This is the folding upper half of a luggage trolley. It turns on two 5 mm rivets in the frame; take their line as datum, x forward, z up.

The frame's inner faces are 234.1 mm apart, less 1.8 mm a side for washers. Its 15.9 mm tube lies in the rivets' plane. When upright, the handle must rest against the back of the frame's shoulders, about 51 mm above the rivets. A latch of 5.5 mm wire turns in the handle 15.9 mm behind and 65.5 mm above the rivets; its ends come from inside and reach 113.3 mm from the middle.

The hand belongs 330 to 580 mm up, on a grip 116 mm long that needs a straight 15.9 mm bar. The handle folds backward and down through 173 degrees, and the floor is 521 mm below the rivets. People pull back with 75 N. Outdoor use, 100,000 a year.

The handle has to turn in the frame's plane yet stand behind it, so its legs are cranked. From the rivets they lean back 22 degrees, then run upright 15.9 mm behind, where the frame's shoulders stop them.

It is a U of S355 tube, 15.9 × 1 mm, CNC bent and powder coated. Above the latch each leg takes 75 × 381.5 / 2 = 14.3 Nm; on 164 mm³ that is 87 MPa, so a 1 mm wall is ample.

The top bar is 447 mm above the rivets. Folded, it hangs about 68 mm clear of the floor. Its 48 mm corner bends leave 118.6 mm straight for the grip.

The latch's 5.9 mm holes go through the inner walls only, since its ends stop inside the tubes. They sit about 15 mm above the crank's bend, so the drill meets straight tube. The rivet holes are 5.3 mm, through both walls.

The part in OpenSCAD (millimetres):

```openscad
// Handle.

$fn = 96;
eps = 0.01;

TUBE = 15.875;
TUBE_BEND = 42;
WALL = 1;
LATCH_HOLE = 5.9;
RIVET_HOLE = 5.3;
WASHER = 1;
PIVOT_GAP = WASHER + 0.8;  // a flat washer, and a wave washer that takes up coat and play
FRAME_Y = 125;
FRAME_TOP = 511;
RIVET_Z = 452;
INNER_Y = FRAME_Y - TUBE - PIVOT_GAP;  // middle of the handle's legs
HANDLE_TOP = 447;
HANDLE_BEND = 48;
HANDLE_TAIL = 17;
HANDLE_CRANK = 22;
LATCH_RISE = 6.5;
LATCH_AT = [-TUBE, 0, FRAME_TOP + LATCH_RISE];
LATCH_HOLE_AT = LATCH_AT - [0, 0, RIVET_Z];

// The crank brings the legs up just behind the frame's shoulders, which stop them.
crank_setback = TUBE_BEND * tan(HANDLE_CRANK / 2);
tail_top = TUBE / sin(HANDLE_CRANK) - crank_setback;  // along the tail, from the rivet
leg_bottom = TUBE / tan(HANDLE_CRANK) + crank_setback;
leg_top = HANDLE_TOP - HANDLE_BEND;

// An arc of round bar about the z axis, from the x axis on.
module bend(d, radius, angle) {
    rotate_extrude(angle = angle)
        translate([radius, 0])
            circle(d = d);
}

// One leg, from its tail to the start of the crossbar.
module leg(d, extra) {
    translate([0, -INNER_Y, 0]) {
        rotate([0, -HANDLE_CRANK, 0])
            translate([0, 0, -HANDLE_TAIL - extra])
                cylinder(d = d, h = HANDLE_TAIL + extra + tail_top + eps);

        translate([TUBE_BEND - TUBE, 0, leg_bottom])
            rotate([90, 0, 0])
                rotate(180)
                    bend(d, TUBE_BEND, HANDLE_CRANK);

        translate([-TUBE, 0, leg_bottom - eps])
            cylinder(d = d, h = leg_top - leg_bottom + 2 * eps);

        translate([-TUBE, HANDLE_BEND, leg_top])
            rotate([90, 0, 90])
                rotate(90)
                    bend(d, HANDLE_BEND, 90);
    }
}

// The whole bent bar, with its tails longer by extra.
module bar(d, extra = 0) {
    leg(d, extra);
    mirror([0, 1, 0]) leg(d, extra);

    translate([-TUBE, 0, HANDLE_TOP])
        rotate([90, 0, 0])
            cylinder(d = d, h = 2 * (INNER_Y - HANDLE_BEND + eps), center = true);
}

module rivet_holes() {
    rotate([90, 0, 0])
        cylinder(d = RIVET_HOLE, h = 3 * INNER_Y, center = true);
}

module latch_holes() {  // inner walls only
    translate(LATCH_HOLE_AT)
        rotate([90, 0, 0])
            cylinder(d = LATCH_HOLE, h = 2 * INNER_Y, center = true);
}

difference() {
    bar(TUBE);
    bar(TUBE - 2 * WALL, extra = 1);
    rivet_holes();
    latch_holes();
}
```
